Along the outside of a compressor casing lies a steel crank that sets the engine's guide vanes, and it needs a bearing at each end. Its pivots are 7.95 mm thick and 12 mm long, their axis runs 36 mm above two flat pads of 16 × 42 mm, the short side along the axis, and each pad has two M5 threads 30 mm apart across the axis. The crank swings 18° slowly and often, without an oil supply, and loads a bearing with up to 1.9 kN, mostly sideways; at one end a flexible shaft joins the pivot's face, and the two bearings of each engine make 48 a year.

A slow swing of 18° without an oil supply suits a greased plain bearing. I make the whole block of bronze CuAl10, so the reamed 8 mm hole is itself the bearing and no bush is needed. The pressure is 1,900 / (8 × 12) = 20 MPa, which this bronze bears easily when greased. Dry, it would wear and could seize on the steel pivot, so both pivots get high-temperature grease at assembly and again at each service. The hole goes right through, so the flexible shaft can reach the pivot.

The block is an upturned T, milled from bar 12 mm wide. The side load bends its 15 mm column where this runs into the foot: 1,900 × 27 / (12 × 15² / 6) = 114 MPa. The column leaves 3.5 mm beside the hole and 4 mm above it.

The foot is 40 mm long and 6 mm thick, with a 5.5 mm hole over each thread. A radius of 3.2 mm eases the corner under the column. It can't be larger, because it ends just where the 8.5 mm head of the cap screw begins.

The model, in build123d:

```python
"""Crank block."""

from typing import NamedTuple
from build123d import *

CLEAR = {4: 4.5, 5: 5.5, 6: 6.6, 8: 9, 10: 11, 12: 13.5}
CRANK_R = 158
CRANK_BLOCK_WIDTH = 12
CRANK_PAD_R = 122
CRANK_SCREW_Y = 15
PIVOT_D = 8
UP = (Align.CENTER, Align.CENTER, Align.MIN)
DOWN = (Align.CENTER, Align.CENTER, Align.MAX)
AFT = 1


def axial(x, y=0, z=0, way=AFT):
    """A place whose Z points along X, or against it if way is -1."""
    return Pos(x, y, z) * Rot(0, 90 * way, 0)


def under(x, y, z):
    return Pos(x, y, z) * Rot(180, 0, 0)


def outline(points, plane=Plane.XY):
    """A polygon; a third number rounds its corner."""
    with BuildSketch(plane) as sketch:
        Polygon(*[p[:2] for p in points], align=None)
        for u, v, radius in (p for p in points if len(p) == 3):
            fillet(sketch.vertices().sort_by_distance((u, v, 0))[0], radius)
    return sketch.sketch


class Holes(NamedTuple):
    """Like holes that run against the Z of their places; a spot face clears what stands above them."""
    places: list
    d: float
    depth: float
    kind: str = "drill"  # or ream, bore, tap, spot
    pitch: float = 0
    sink: float = 0  # diameter of a countersink

    @property
    def core_depth(self):
        return self.depth + 2 * self.pitch


def cut_holes(table):
    bores = []
    for holes in table:
        with BuildPart(mode=Mode.PRIVATE) as hole:
            Cylinder(holes.d / 2, holes.depth, align=UP if holes.kind == "spot" else DOWN)
            if holes.kind == "tap":
                Cylinder((holes.d - holes.pitch) / 2, holes.core_depth, align=DOWN)
            if holes.sink:
                Cone(0, holes.sink / 2, holes.sink / 2, align=DOWN)
        bores += [place * hole.solid() for place in holes.places]
    add(bores, mode=Mode.SUBTRACT)


PIVOT_HEIGHT, BLOCK_FOOT = CRANK_R - CRANK_PAD_R, 6
BLOCK_SIDE = [(20, 0), (20, BLOCK_FOOT), (7.5, BLOCK_FOOT, 3.2), (7.5, PIVOT_HEIGHT + 8, 7)]
BLOCK_OUTLINE = BLOCK_SIDE + [(-p[0], *p[1:]) for p in reversed(BLOCK_SIDE)]
BLOCK_PIVOT = Holes([axial(CRANK_BLOCK_WIDTH / 2, 0, PIVOT_HEIGHT)], PIVOT_D, CRANK_BLOCK_WIDTH, "ream")
BLOCK_SCREWS = Holes([under(0, y, 0) for y in (-CRANK_SCREW_Y, CRANK_SCREW_Y)], CLEAR[5], BLOCK_FOOT)

with BuildPart() as pillow:
    extrude(outline(BLOCK_OUTLINE, Plane.YZ), CRANK_BLOCK_WIDTH / 2, both=True)
    cut_holes([BLOCK_PIVOT, BLOCK_SCREWS])

result = pillow.part
```
